A robot joint's housing holds gear, motor and brake, and carries the next link on a side branch. From the output face (z = 0, branch along x) it takes: a 112.4 mm slide ring to z = 10, with a rubber lip rubbing at z = 8; a 110 mm gear ending at z = 44, with twelve M4 on 102 mm and a 92 × 1.5 O-ring; a 25 mm shaft, with seal 32 × 4 at z = 34 and bearing 37 × 7 at z = 40.9 on a 0.9 mm washer; a 76 mm stator from z = 51.5; a 106 mm bearing plate at z = 80, with four M3 on 96 mm; and a 6 mm brake pin at radius 42.5, 105°, sprung from z = 55. The lid's seat leans 21° through z = 108, on a foam gasket squeezed to 1.7 mm. The 116 mm branch face is at x = 68.7, z = 67.2, with ten M4 on 101 mm, a 92 mm pilot and, on the lid's side, an M3 set screw 2.7 mm behind the face to clock the connection. Peak torque is 150 N m; wires leave by the branch; IP54; 9,000 yearly.

Nine thousand a year of a shape with three rooms calls for die casting, in A380. Cores from the gear side, the lid side and the branch form the rooms, with 0.7° of draft on the seats and 1.5° on the barrel's wall.

Strength isn't the limit. At the branch face the wall is 3.5 mm, and 150 N m bends it to 150,000 / 33,800 = 4.4 MPa. The barrel's wall is 3.2 mm at mid-height of the lid's seat.

Screws go into ribs, so the walls stay thin: twelve behind the gear, eleven in the branch (one for a set screw), and four posts for the bearing plate. The posts and the brake pin's rib rise above the stator's sleeve, and their tips centre the plate.

The seats' faces carry 0.5 mm of stock. The gear side is turned first, together with a 27.8 mm bore in front of the shaft seal. The motor side is then bored true to that hole, so motor and gear share one axis.

CAD program (CadQuery, mm):

```python
"""Large housing."""

import math
import cadquery as cq

SHOULDER_HEIGHT = 89.16
UPPER_ARM_OFFSET = 135.85
BASE_H = 22


class Joint:
    """What the large joint shares with the arm's small one, and the heights of the stack behind the motor."""
    stock, draft, wall_draft = 0.5, 0.7, 1.5  # die casting
    pilot_depth, side_screw_z = 4, 2.7
    seat_play = 0.01  # on the radius
    squeezed = 1.7  # the foam takes up the tolerance of the standoffs
    post_thread = 7

    def __init__(self):
        self.seat = sloped(0, self.seat_z, self.slope)  # where the lid bears
        self.seat_r = self.bearing_r + self.seat_play  # H7
        self.plate_top = self.plate_z + self.plate_t
        self.spring_z = self.plate_top - self.pin_stem - self.spring_fitted
        self.cord_room = 0.75 * self.cord  # depth of an O-ring's groove


class Large(Joint):
    r, wall = 58, 3.2
    branch_z = SHOULDER_HEIGHT - BASE_H
    branch_x = UPPER_ARM_OFFSET - branch_z
    mouth_z, seat_z, slope, top = 8, 108, 21, 140
    crotches, blend = (1, 1), 24
    # connection: five M4 to a side
    bolt, bolt_r, bolts, bolt_thread = 4, 50.5, (30, 60, 90, 120, 150, 210, 240, 270, 300, 330), 9
    pilot_r, rib = 46, 8
    slide_r, mouth_depth = 54.7, 15
    # lid
    post_r, posts = 48, (45, 135, 225, 315)
    # strain wave gear size 25
    gear_r, race_r, bulkhead_z = 55, 43, 44
    gear_screw_r, gear_screws, gear_thread = 51, tuple(range(15, 360, 30)), 9.5
    rib_top = 59
    cord, housing_o_ring = 1.5, 92  # the O-rings that close the grease room
    # motor, its shaft in two 6805 bearings, and the wire tube
    shaft_r = 12.5
    bearing_r, front_seat_z = 18.5, 40
    seal_r, seal_z, floor_z = 16, 34, 48
    stator_r, stack_z, stack = 38, 51.5, 22
    plate_r, plate_z, plate_t = 53, 80, 4
    # brake
    pin_r, pin_angle, pin_d, pin_stem = 42.5, 105, 6, 20
    spring_fitted = 9


SLIDE_WALL = 1.5
PITCH = {2: 0.4, 2.5: 0.45, 3: 0.5, 4: 0.7, 5: 0.8, 6: 1, 8: 1.25}
FLIP, RADIAL = cq.Location((0, 0, 0), (1, 0, 0), 180), cq.Location((0, 0, 0), (0, 1, 0), 90)


def sloped(x, z, angle):
    """A plane through (x, 0, z) that rises toward +x."""
    c, s = math.cos(math.radians(angle)), math.sin(math.radians(angle))
    return cq.Plane((x, 0, z), (c, 0, s), (-s, 0, c))


def turned(*corners):
    """Solid of revolution through corners (r, z). A third number chamfers that corner, or rounds it if negative."""
    profile = cq.Workplane("XZ").moveTo(*corners[0][:2])
    for i in range(1, len(corners)):
        r, z, *size = corners[i]
        if not size:
            profile = profile.lineTo(r, z)
            continue
        corner = cq.Vector(r, z, 0)
        back = (cq.Vector(*corners[i - 1][:2], 0) - corner).normalized()
        ahead = (cq.Vector(*corners[(i + 1) % len(corners)][:2], 0) - corner).normalized()
        length = size[0] if size[0] > 0 else -size[0] / math.tan(back.getAngle(ahead) / 2)
        start, end = corner + back * length, corner + ahead * length
        profile = profile.lineTo(start.x, start.y)
        if size[0] > 0:
            profile = profile.lineTo(end.x, end.y)
        else:
            profile = profile.tangentArcPoint((end.x, end.y), relative=False)
    return profile.close().revolve(360, (0, 0, 0), (0, 1, 0))


def ring(inner, outer, z0, z1):
    return turned((inner, z0), (outer, z0), (outer, z1), (inner, z1))


def polar(r, angle, z=0.0):
    return r * math.cos(math.radians(angle)), r * math.sin(math.radians(angle)), z


def around(r, angles, z=0.0, turn=cq.Location()):
    """Places on a circle, each with its x pointing outward."""
    return [cq.Location((0, 0, 0), (0, 0, 1), a) * cq.Location((r, 0, z)) * turn for a in angles]


def placed(piece, places):
    """Copies of a piece at all places."""
    return cq.Workplane().newObject([shape.moved(at) for at in places for shape in piece.vals()])


def lean(depth, draft=Joint.draft):
    return depth * math.tan(math.radians(draft))


def tapped(d, thread):
    """A blind tapped hole down from z = 0, drilled two pitches deeper."""
    core, depth = (d - PITCH[d]) / 2, thread + 2 * PITCH[d]
    return turned((0, 0), (d / 2, 0), (d / 2, -thread), (core, -thread), (core, -depth), (0, -depth - 0.6 * core))


def cast_rib(start, end, width, depth):
    """A rib along x with round ends, which hangs from z = 0 and thickens downward by the draft."""
    more = 2 * lean(depth)
    return (
        cq.Workplane("XY", origin=((start + end) / 2, 0, -depth))
        .slot2D(end - start + more, width + more)
        .extrude(depth, taper=Joint.draft)
    )


def flat(*edges):
    """The flat face within edges."""
    return cq.Face.makeFromWires(cq.Wire.assembleEdges(edges))


def blend_face(r, h, way, crotch, blend):
    """The blend between barrel and branch above (way = 1) or below (way = -1) the branch's axis."""
    rows = []
    for angle in range(0, 91, 3):
        u, v = 1 - math.cos(math.radians(angle)), 1 - math.sin(math.radians(angle))
        row = []
        for turn in range(0, 181, 3):
            y, x, _ = polar(r, turn)
            f = blend + (crotch - blend) * x / r
            row.append(cq.Vector(x + f * u, y, h + way * (x + f * v)))
        rows.append(row)
    return cq.Face.makeSplineApprox(rows, tol=1e-4, minDeg=3, maxDeg=8)


def tee(s, z0, z1, x1):
    """Barrel from z0 to z1 and branch out to x1, in a blend that is tight in the crotches and broad at the sides."""
    r, h, far, faces, arcs = s.r, s.branch_z, 100, [], {">Y": [], "<Y": []}
    for way, crotch in zip((-1, 1), s.crotches):
        blend = cq.Workplane(obj=blend_face(r, h, way, crotch, s.blend))
        faces.append(blend.val())
        for side in arcs:
            arcs[side].append(blend.edges(side).val())
        # barrel and branch run on from the blend's edges, longer than needed
        for selector, run in ((">Z" if way > 0 else "<Z", (0, 0, way * far)), (">X", (far, 0, 0))):
            edge = blend.edges(selector).val()
            end = edge.translate(cq.Vector(*run))
            faces.append(cq.Face.makeRuledSurface(edge, end))
            faces.append(flat(end, cq.Edge.makeLine(end.startPoint(), end.endPoint())))
    for side, y in ((">Y", r), ("<Y", -r)):
        tips = [cq.Vector(0, y, h + way * s.blend) for way in (-1, 1)]
        faces.append(flat(cq.Edge.makeLine(*tips), *arcs[side]))
    back = (
        cq.Workplane("XY", origin=(0, 0, h - s.blend - far))
        .moveTo(0, r)
        .threePointArc((-r, 0), (0, -r))
        .close()
        .extrude(2 * (s.blend + far))
    )
    faces += back.faces("not >X").vals()
    room = cq.Workplane("XY", origin=(0, 0, z0)).box(2 * x1, 4 * r, z1 - z0, centered=(True, True, False))
    return cq.Workplane(obj=cq.Solid.makeSolid(cq.Shell.makeShell(faces)).fix()).intersect(room)


def branch(s):
    """A housing's connecting face: z points out of it, x toward the lid."""
    return cq.Location(cq.Plane((s.branch_x, 0, s.branch_z), (0, 0, 1), (1, 0, 0)))


def side_screw_place(s):
    return cq.Location((s.r, 0, -s.side_screw_z)) * RADIAL


def connection_holes(s):
    """The tapped holes of a connecting face at z = 0, and the one for the side screw that clocks it."""
    side = placed(ring(0, 1.5, s.pilot_r - s.r - 2, 0), [side_screw_place(s) * cq.Location((0, 0, 1))])
    return placed(tapped(s.bolt, s.bolt_thread), around(s.bolt_r, s.bolts)).add(side)


def connection_ribs(s, depth, width):
    """Ribs behind a cast connecting face: they take its screws, and their tips centre the pilot."""
    rib = cast_rib(s.pilot_r - 0.8, s.r + s.rib, width, depth)
    return placed(rib, around(0, (0, *s.bolts), s.stock + 0.5))


def front_core(s):
    """The gear's room as cast."""
    z0, mouth, bore, face = s.mouth_z - s.stock, s.slide_r + SLIDE_WALL - 0.3, s.gear_r - 0.3, s.bulkhead_z - s.stock
    step, clear, hub, nose = s.mouth_depth - s.stock, s.bulkhead_z + s.cord_room + 0.1, s.bearing_r + s.wall, s.seal_z - 2
    return turned((0, z0), (mouth, z0), (mouth - 0.2, step), (bore, step), (bore - lean(face - step), face), (s.race_r + 1.5, face),
                  (s.race_r + 0.5, clear), (hub + 0.5, clear, -1), (hub - 1.5, nose, -1), (0, nose))


def barrel_room(s):
    """All that lies inside the barrel's wall behind the bulkhead."""
    wide = s.r - s.wall + lean(s.top - s.seat_z, s.wall_draft)
    return turned((0, s.floor_z), (wide - lean(s.top - s.floor_z, s.wall_draft), s.floor_z, -1.5), (wide, s.top), (0, s.top))


def rear_core(s):
    """The motor's room as cast: seats for seal, bearing and stator, and pockets between the ribs round them."""
    sleeve_top, post_top, seat = s.stack_z + s.stack - 1, s.plate_z + s.stock, s.stator_r - 0.7
    foot, shoulder = s.front_seat_z + s.stock, s.stack_z + s.stock
    sleeve = s.stator_r + s.wall
    core = barrel_room(s).cut(turned((0, 0), (sleeve + lean(sleeve_top), 0), (sleeve, sleeve_top), (0, sleeve_top)))
    for angles, width, top in ((s.gear_screws, s.rib, s.rib_top), (s.posts, 7, post_top), ([s.pin_angle], s.pin_d + 3, post_top)):
        rib = cast_rib(s.stator_r - width, s.r + width, width, top - s.bulkhead_z)
        core = core.cut(placed(rib, around(0, angles, top)))
    return core.union(
        turned((0, s.seal_z - 2), (s.shaft_r + 1, s.seal_z - 2), (s.shaft_r + 1.1, s.seal_z + s.stock), (s.seal_r - 0.5, s.seal_z + s.stock),
               (s.seal_r - 0.3, foot, 1.2), (s.bearing_r - 0.5, foot), (s.bearing_r - 0.3, s.floor_z), (s.stator_r - 1.2, s.floor_z, -0.8),
               (s.stator_r - 1, shoulder), (seat, shoulder), (seat + lean(post_top - shoulder), post_top + 1), (0, post_top + 1)))


def branch_core(s):
    """The branch's room as cast. It opens into the barrel behind the gear, for the wires."""
    wide, depth = s.r - s.wall - 0.3, s.branch_x
    core = (
        turned((0, s.stock), (wide, s.stock), (wide - 1.5 * lean(depth), -depth), (0, -depth))
        .cut(connection_ribs(s, depth + 2, s.rib))
    )
    core = placed(core, [branch(s)]).cut(barrel_room(s))
    # the gear's wall stays, up to a sill
    above = cq.Workplane(sloped(s.r, s.rib_top + 0.5, -2 * s.draft)).rect(400, 400).extrude(100)
    for outline in (cq.Workplane().circle(s.r), cq.Workplane().rect(s.r, 2 * s.r)):
        core = core.cut(outline.extrude(s.plate_z).cut(above))
    return core


def gear_seats(s):
    """Seats for the slide ring, the gear (H7) and its O-ring"""
    mouth, seat, rebate, floor = s.slide_r + SLIDE_WALL + 0.1, s.gear_r + s.seat_play, s.housing_o_ring / 2 + s.cord, s.bulkhead_z + s.cord_room
    return turned((0, 0), (mouth, 0), (mouth, s.mouth_depth), (seat, s.mouth_depth, 0.4), (seat, s.bulkhead_z), (rebate, s.bulkhead_z), (rebate, floor),
                  (s.race_r, floor), (s.race_r, s.mouth_depth), (0, s.mouth_depth))


def datum_bore(s):
    """Radius of the hole in front of the shaft seal. The motor's seats are centred on it, and it on the gear's."""
    return s.shaft_r + 1.4


def housing(s):
    piece = tee(s, s.mouth_z, s.top, s.branch_x)
    piece = piece.cut(cq.Workplane(s.seat).workplane(offset=-s.squeezed).rect(300, 300).extrude(150))
    for core in (front_core(s), rear_core(s), branch_core(s), gear_seats(s)):
        piece = piece.cut(core)
    piece = piece.cut(cq.Workplane().circle(datum_bore(s)).extrude(s.front_seat_z))
    # seats for seal, bearing, stator and bearing plate
    piece = piece.cut(
        turned((0, s.seal_z), (s.seal_r, s.seal_z), (s.seal_r, s.front_seat_z), (s.seat_r, s.front_seat_z),
               (s.seat_r, s.floor_z - 0.4), (s.bearing_r + 1, s.floor_z + 0.6), (s.bearing_r + 1, s.stack_z), (s.stator_r, s.stack_z),
               (s.stator_r, s.plate_z, 0.4), (s.plate_r + 0.4, s.plate_z), (s.plate_r + 0.4, s.plate_top), (0, s.plate_top)))
    piece = piece.cut(placed(tapped(s.bolt, s.gear_thread), around(s.gear_screw_r, s.gear_screws, s.bulkhead_z, FLIP)))
    piece = piece.cut(placed(tapped(3, s.post_thread), around(s.post_r, s.posts, s.plate_z)))
    pin_hole = cq.Workplane("XY", origin=polar(s.pin_r, s.pin_angle, s.spring_z)).circle(s.pin_d / 2).extrude(s.plate_z - s.spring_z)
    piece = piece.cut(pin_hole)
    piece = piece.cut(placed(pilot_seat(s), [branch(s)]))
    return piece.cut(placed(connection_holes(s), [branch(s)]))


def pilot_seat(s):
    return turned((0, 1), (s.pilot_r + 1.4, 1), (s.pilot_r, -0.4), (s.pilot_r, -s.pilot_depth - 1), (0, -s.pilot_depth - 1))


LARGE = Large()
result = housing(LARGE)
```
